Needed: 150 a year of the part that keeps a drive pinion on its vertical gearbox shaft, from below.

- The shaft is 40 mm in diameter, with an M12 thread in its end.
- The pinion's end face stands 1 mm beyond the shaft's end. It has a 40 mm bore with a keyway, 12 mm wide, that reaches 23.3 mm from the axis, and a tooth root diameter of 77.5 mm.
- The part seats on the pinion's face, centred on the shaft.
- A fixed ring passes 40 mm from the pinion's axis at the part's height. Setting the backlash moves the pinion by 0.35 mm.
- Spur teeth give no steady thrust. Allow 500 N axially for the pinion's weight and shocks.
- Gear grease and some dust are present.

A standard M12 washer would drop into the 40 mm bore, so this one has to span it. The keyway's corners lie 24 mm from the axis. A 56 mm disc bears on the pinion 4 mm beyond them. It stays inside the tooth roots and leaves about 12 mm to the fixed ring.

The hole is 13.5 mm for the M12 screw. The disc is laser-cut from 6 mm S235, tumbled to take off the burrs and blackened. For 500 N this is ample.

The screw's full preload is another matter. The pinion stands 1 mm proud of the shaft, so a hard-tightened screw would dish the disc into that gap: the disc gives way at about 20 kN, and an M12 screw of class 8.8 pulls about 40 kN at its full torque. The screw should be tightened to 25 N m only, which gives about 10 kN, and secured with threadlocker.

CAD program (build123d, mm):

```python
"""Pinion washer."""

from functools import cache
from build123d import *

CLEAR = {3: 3.4, 4: 4.5, 5: 5.5, 6: 6.6, 8: 9, 10: 11, 12: 13.5, 16: 17.5}
ORIGIN = [(0, 0)]
SLEW_WASHER = (56, 6)
UP = (0, 0, 1)
RIGHT = (1, 0, 0)
FAR = (0, 1, 0)
AXES = {"X": Vector(RIGHT), "Y": Vector(FAR), "Z": Vector(UP)}
STANDING = (Align.CENTER, Align.CENTER, Align.MIN)


def point(axis, at, along):
    """The point at 'along' on that axis; 'at' holds the other two coordinates in their usual order."""
    return {"X": (along, *at), "Y": (at[0], along, at[1]), "Z": (*at, along)}[axis]


def facing(origin, z, x=None):
    """The place at origin whose z, and x if given, point those ways."""
    return Plane(origin, x or (RIGHT if abs(Vector(z).X) < 0.5 else FAR), z).location


def places(axis, points, along, way=1):
    return [facing(point(axis, p, along), AXES[axis] * way) for p in points]


def rods(axis, points, d, a, b, mode=Mode.ADD):
    with Locations(*places(axis, points, min(a, b))):
        Cylinder(d / 2, abs(b - a), align=STANDING, mode=mode)


def holes(axis, points, d, a, b):
    rods(axis, points, d, a, b, Mode.SUBTRACT)


@cache
def make_washer(bore, d, t):
    with BuildPart() as p:
        rods("Z", ORIGIN, d, 0, t)
        holes("Z", ORIGIN, bore, 0, t)
    return p.part


@cache
def make_pinion_washer():
    return make_washer(CLEAR[12], *SLEW_WASHER)


result = make_pinion_washer()
```
